Design the upper anchorage of a rear shock absorber on a 222 kg robot vehicle.

It hangs from a 25 x 25 x 1.5 mm frame tube of S355 steel, corner radius 3 mm, that runs lengthwise. Take the middle of the tube's underside as datum. The shock's M10 bolt runs crosswise, 20 mm below it. The shock's eye is 14 mm wide and centred 10.5 mm outboard. A 10 mm spacer on its inboard side ends 6.5 mm inboard of the datum, and your part begins there. The bolt is 45 mm long and takes an 11.4 mm lock nut.

The shock pushes up with 2 kN when a wheel hits a kerb at 3 g, and swings a few degrees as the axle moves. Spray and grit reach the place. Two per vehicle make 200 a year.

The push is only 2 kN, but it acts beside the lug, so sideways bending governs.

I use a flat plate of S355, laser-cut and welded to the tube. It is 6 mm thick. That fills the space between the spacer and the tube's inner face, and leaves the bolt enough thread for its nut: 14 + 10 + 6 + 11.4 = 41.4 of 45 mm.

The eye's centre is 20 mm from the middle of the plate, which makes 40 Nm. At the bolt hole the plate is 47 mm wide, less the 10.2 mm hole. That gives about 180 MPa, half of yield.

Toward the tube it widens to 68 mm, which lengthens the weld, makes room for two ribs and keeps the plate's stress there under about 100 MPa. The tube's corner curves away above the inboard 3 mm of the plate, so the weld runs along both faces and must fill that gap. Below the hole it narrows to 26 mm, with 11 mm of metal under the bolt. The corners are rounded to 1.5 mm. The lug is alike before and behind the bolt, so one part, turned round, serves both sides.

The tube's wall is the weak spot. At 1.5 mm it starts to yield at 355 x 1.5² / 6 = 133 Nmm per millimetre of length, so the two walls that meet above the plate take about 270. From a plain plate, the 40 Nm would put 590 on them over its 68 mm, and still 340 if it spread by a tube's width at each end. That would bend the tube's wall at a hard kerb. So the lug has two ribs of 4 mm plate, 19 mm wide and 15 mm high, 24 mm before and behind the bolt, welded to its outboard face and right across the tube's underside. The weld also fills the gap under the tube's outboard corner. The ribs lead the moment into both side walls, at about 130 MPa in each rib, and clear the shock's eye, which goes in between them from below.

The model, in OpenSCAD:

```openscad
/*
Shock lug.

The origin is on the bolt's axis, at the plate's inboard face: x along the tube, y up, z outboard. The tube's underside is at y = 20.
TRAY_Z and SHOCK_TOP_Z are the heights of the tube's top and of the bolt above the floor.
*/

$fn = 96;
eps = 0.01;

TUBE = 25;
LUG_T = 6;
TRAY_Z = 400;
SHOCK_TOP_Z = 355;
RIB_T = 4;
RIB_H = 15;
RIB_X = 24;  // from the bolt's axis to the middle of each rib

// A symmetric outline from its corners at x > 0.
function both_sides(half) =
    concat(half, [for (i = [len(half) - 1 : -1 : 0]) [-half[i][0], half[i][1]]]);

// A polygon, its outer corners rounded.
module outline(points, radius) {
    offset(r = radius) offset(delta = -radius) polygon(points);
}

rise = TRAY_Z - TUBE - SHOCK_TOP_Z;

union() {
    linear_extrude(LUG_T)
        difference() {
            outline(both_sides([[13, -16], [34, rise - 4], [34, rise]]), 1.5);
            circle(d = 10.2);
        }
    for (s = [-1, 1])  // ribs, right across the tube's underside
        translate([s * RIB_X - RIB_T / 2, rise - RIB_H, LUG_T - eps])
            cube([RIB_T, RIB_H, TUBE - LUG_T + eps]);
}
```
